While the cover of a busway breaker plug is open, this piece must block the handle's crank, and the closing cover must push it out of the way again. Measured from the hub's axis and the end wall's outer face, the shut cover's inner face is 68.5 mm in front; the crank's tail, 24.5 to 27.5 mm inside, ends 55 mm behind with its underside 7.5 mm low, and swings down toward ON with up to 410 N; a tension spring pulls forward 53 mm below the axis and 18 mm inside. The wall is 2 mm thick, a latch turns from 4.8 mm inward on a 7 mm shoulder 40 mm in front, the hub's boss is 27.8 mm across, and a nut 15.5 mm wide sits on the wall 30 mm behind and 30 mm below; we build 2,000 plugs a year, for indoor use.

Between wall and latch there are 2.8 mm, so the blocker is a sliding plate of 2.5 mm S355, laser-cut, bent once and zinc plated.

Its nose rests on the shut cover. The lug then stands 57.5 mm behind the axis, 2 mm clear of the tail's swinging corner. Set free, the plate moves 8 mm forward and the lug lies under the tail. The 3.5 mm gap between them lets the handle turn by only 3.5 / 52, about 4°.

The lug is 74 mm high and is loaded along its height, where it is stiffest. The force acts 22.5 mm inboard of the plate and tips it. The plate therefore runs on 32 mm below its lower screw and bears on the wall there with 410 x 22.5 / 32 = 290 N.

Two slots guide it. The upper one shares the latch's shoulder; the lower one is level with the spring, so the pull hardly skews the plate. Behind the boss the upper edge drops to 41 mm below the axis, to pass under the nut.

The part in build123d (millimetres):

```python
"""Interlock plate. The shut cover holds it back by its nose; set free, its lug comes under the crank's tail."""

from math import radians, tan
from build123d import *

THIN = 1.5
END_T = 2
PLATE = 2.5
BEND_R = 1.5
PLATE_R = 2
PLAY = 0.2
SPRING_EYE = 3
SHOULDER_D = 7
PIVOT_HOLE = 7.3
HUB_Y = 70
HUB_IN = 24.5
KNEE_R = 12
LATCH_PIVOT = (-40, 0)
TAIL_W = 15
TAIL_GAP = 3.5
PLATE_SCREW, PLATE_LOW, PLATE_TRAVEL = (10, -53), -85, 8
LUG_U = 57.5
EAR_W = -23
LUG_END = -HUB_IN - 6
SPRING_V = PLATE_SCREW[1]
SPRING_W = -18


def shifted(points, dx, dz):
    return [(x + dx, z + dz) for x, z in points]


def bent(points, thickness, radius=BEND_R, knee=None):
    """The section of a strip that is bent along a centre line; a knee has a wider radius."""
    here = Vector(points[0])
    with BuildLine(mode=Mode.PRIVATE) as centre:
        for corner, after in zip(points[1:], points[2:]):
            inward, outward = (Vector(corner) - here).normalized(), (Vector(after) - corner).normalized()
            setback = ((KNEE_R if corner == knee else radius) + thickness / 2) * tan(radians(inward.get_angle(outward) / 2))
            straight = Line(here, -inward * setback + corner)
            here = TangentArc(straight @ 1, outward * setback + corner, tangent=inward) @ 1
        Line(here, points[-1])
    left, right = (centre.wire().offset_2d(thickness / 2, side=side, closed=False) for side in (Side.LEFT, Side.RIGHT))
    ends = [Edge.make_line(left @ k, right.vertices().sort_by_distance(left @ k)[0]) for k in (0, 1)]
    return Face(Wire([*left.edges(), *right.edges(), *ends]))


nose, foot, lug = THIN - HUB_Y, 48, LUG_U + PLATE / 2
middle, top, low = -END_T - PLAY - PLATE / 2, -TAIL_W / 2 - TAIL_GAP, PLATE_LOW
with BuildPart() as plate:
    with BuildSketch(Plane.XY.offset(middle)) as outline:
        Polygon((nose, top), (nose, -27), (-48, -27), (-20, low), (foot, low), (foot, -41), (-8, -41), (-20, -24), (-20, 11),
                (-54, 11), (-54, top), align=None)
        fillet(outline.vertices().filter_by_position(Axis.X, nose, foot - 1), 3)
        with Locations(shifted([LATCH_PIVOT, PLATE_SCREW], (PLATE_TRAVEL - 1) / 2, 0)):
            SlotOverall(PLATE_TRAVEL + 1 + SHOULDER_D, PIVOT_HOLE, mode=Mode.SUBTRACT)
    extrude(amount=PLATE / 2, both=True)
    with BuildSketch(Plane.XZ.offset(-top)):
        add(bent([(foot, middle), (lug, middle), (lug, LUG_END)], PLATE, PLATE_R))
    extrude(amount=top - low)
    with BuildSketch(Plane.YZ.offset(LUG_U)), Locations((SPRING_V, SPRING_W), (SPRING_V, EAR_W - SPRING_EYE / 2)):
        Circle(SPRING_EYE / 2)  # the spring's loop goes round the bridge between them
    extrude(amount=PLATE, mode=Mode.SUBTRACT)

result = plate.part
```
